This insulation keeps a chiller's steel tank, at down to -20 °C, from sweating and warming in air of 27 °C or more; 1,500 are made a year. Heights count from the deck it stands on, radii from the tank's axis: the tank is 176 mm across, from 18 to 138.4 mm; hose stubs, pipes, legs, a probe and a float boss leave it downwards, a 56 mm neck rises 52 mm off the axis inside a 76 mm foam ring that needs 7 mm under the housing's top, and two 6.35 mm level stubs leave sideways at 26 and 131 mm, to elbows that begin at radius 116.7 mm. Elsewhere, but for two screw heads 2.2 mm high on the deck, and a tie mount and a grommet that can be trimmed to suit, there is room to radius 114 mm and height 162.8 mm, where the housing's top may press down with 200 N. Only on the housing's left, 155° clockwise from the level stubs as seen from above, do the top's flange and its seal hang down to 156.5 mm, from 87.8 mm off the axis outwards.

So many stubs leave the tank that cut sheets would need dozens of joints, each a path for damp air. Instead polyurethane is poured into a closed mould round the finished tank. It fills every gap round the steel and bonds to it. Only the probe's hole stays open, 5 mm wide round a 4 mm probe; it must be filled with silicone sealant once the probe is in, or damp air freezes there.

The side wall is 21 mm thick at the foot. With 1° of draft, 18 mm remain at the top; under the floor lie 18 mm, 15 over screws. Over 0.12 m² and 47 K, 0.025 × 0.12 × 47 / 0.018 gives a gain of about 8 W.

A crown of 80 mm radius rises to 1 mm below the housing's top. When someone leans there, the sheet comes to rest on it: 200 N over about 0.015 m² is 13 kPa. On the left, though, the top's flange sinks too, and would dig into a level shoulder after only 0.1 mm. So the shoulder lies 2 mm lower there, at 154.4 mm, beyond a straight line 85 mm from the axis. With the top down on the crown, 1.1 mm stays free under the flange; 16 mm of foam remain over the lid. The step's wall leans, so that it leaves the mould easily.

A tapered recess round the neck makes room for the foam ring and still leaves 17 mm over the lid. Two bosses follow the level stubs out to their elbows, so the cold tubes aren't bare.

The part in CadQuery (millimetres):

```python
"""Jacket."""

from math import atan2, degrees, hypot
import cadquery as cq

SHEET = 1.21
TOP = 508
DECK = 344
SCALE_AT = (169, 431)
PORT_AT = (253, 330)
PORT_PITCH = 48
OUT_Y = PORT_AT[0] - PORT_PITCH / 2
FILLER_AT = (-80, 200)
NECK_D = 56
NECK_TOP = 526
NECK_SEAL_D = 76
NECK_SEAL_ROOM = 7
TANK_AT = (-126, 224)
TANK_R = 88
TANK_H = 118
FOAM = 18
TANK_Z, JACKET_R = DECK + FOAM, TANK_R + 21
JACKET_H = 2 * (FOAM + SHEET) + TANK_H
CROWN_R, CROWN_H = 80, TOP - SHEET - 1 - DECK
SHOULDER_X, SHOULDER_DROP = 85, 2
PUMP_AT, DRAIN_AT, RETURN_AT, PROBE_AT, FLOAT_AT = (-166, OUT_Y), (-166, 282), (-86, 183), (-124, 206), (-126, 272)
STUBS = [PUMP_AT, DRAIN_AT, RETURN_AT]
LEG_D = 8
LEGS = [(-126, 148), (-194, 253), (-58, 253)]
STUB_D = 10
POCKET_D = 8
POCKET_Z = TANK_Z - 2
PROBE_D = 4
BOSS_D = 26
LEVEL_Z = (370, 475)
LEVEL_X = -8
LEVEL_BOSS = 24
ELBOW_L = 13.5
LEVEL_REACH = hypot(LEVEL_X - TANK_AT[0], SCALE_AT[0] - TANK_AT[1])
TANK_TURN = degrees(atan2(SCALE_AT[0] - TANK_AT[1], LEVEL_X - TANK_AT[0]))
TANK = cq.Location(cq.Vector(*TANK_AT, 0), cq.Vector(0, 0, 1), TANK_TURN)  # its x points at the level tube
PUMP_FOOT = 36
PUMP_HOLES = 50
TUBE = 7.94
PIPE = 6.35
TUBE_R = 16
COIL_OUT, COIL_IN = (TANK_AT[0] - 2 * TUBE_R, 168), (-118, 170)
BRACKET_SCREWS = [(PUMP_AT[0] + side * PUMP_HOLES / 2, PUMP_AT[1] - PUMP_FOOT + 10) for side in (-1, 1)]


def in_tank(*points):
    return [(TANK.inverse * cq.Location(cq.Vector(x, y, 0))).toTuple()[0] for x, y in points]


def rod(d, start, end, points=((0, 0),)):
    return cq.Workplane("XY").workplane(offset=start).pushPoints(points).circle(d / 2).extrude(end - start)


result = (
    cq.Workplane("XY")
    .circle(JACKET_R)
    .extrude(JACKET_H, taper=1)
)

# the top sinks 1 mm onto this crown when leant on
crown = cq.Workplane("XY").workplane(offset=JACKET_H).circle(CROWN_R).extrude(CROWN_H - JACKET_H, taper=10)
result = result.union(crown)

# on the housing's left the shoulder is lower, clear of the top's flange when the top sinks
shoulder = (
    cq.Workplane("XZ", origin=(0, JACKET_R, JACKET_H))
    .polyline([
        (-SHOULDER_X, -SHOULDER_DROP),
        (1 - SHOULDER_X, SHOULDER_DROP),
        (-JACKET_R, SHOULDER_DROP),
        (-JACKET_R, -SHOULDER_DROP),
    ])
    .close()
    .extrude(2 * JACKET_R)
    .rotate((0, 0, 0), (0, 0, 1), -TANK_TURN)
)
result = result.cut(shoulder)

neck_seal = (
    cq.Workplane("XY", origin=(0, 0, TOP - SHEET - NECK_SEAL_ROOM - DECK))
    .circle(NECK_SEAL_D / 2 + 1)
    .extrude(NECK_SEAL_ROOM, taper=-10)
    .translate(in_tank(FILLER_AT)[0])
)
result = result.cut(neck_seal)

for z in LEVEL_Z:
    boss = (
        cq.Workplane("XZ", origin=(0, 0, z - DECK))
        .polyline([
            (TANK_R, 0),
            (TANK_R, LEVEL_BOSS / 2 + 2),
            (LEVEL_REACH - ELBOW_L, LEVEL_BOSS / 2),
            (LEVEL_REACH - ELBOW_L, 0),
        ])
        .close()
        .revolve(360, (0, 0, 0), (1, 0, 0))
    )
    result = result.union(boss)

# The welded tank with all that stands out of it, from the deck up
result = result.cut(rod(2 * TANK_R, FOAM, JACKET_H - FOAM))
result = result.cut(rod(NECK_D, FOAM, NECK_TOP - DECK, in_tank(FILLER_AT)))
for d, z, points in (
    (STUB_D, DECK, STUBS),
    (TUBE, DECK, [COIL_IN, COIL_OUT]),
    (POCKET_D, POCKET_Z, [PROBE_AT]),
    (BOSS_D, DECK, [FLOAT_AT]),
    (LEG_D, DECK, LEGS),
):
    result = result.cut(rod(d, z - DECK, FOAM, in_tank(*points)))
for z in LEVEL_Z:
    result = result.cut(cq.Workplane("YZ", origin=(0, 0, z - DECK)).circle(PIPE / 2).extrude(LEVEL_REACH))

result = result.cut(rod(PROBE_D + 1, 0, FOAM, in_tank(PROBE_AT)))
result = result.cut(rod(10, 0, 3, in_tank(*BRACKET_SCREWS)))
```
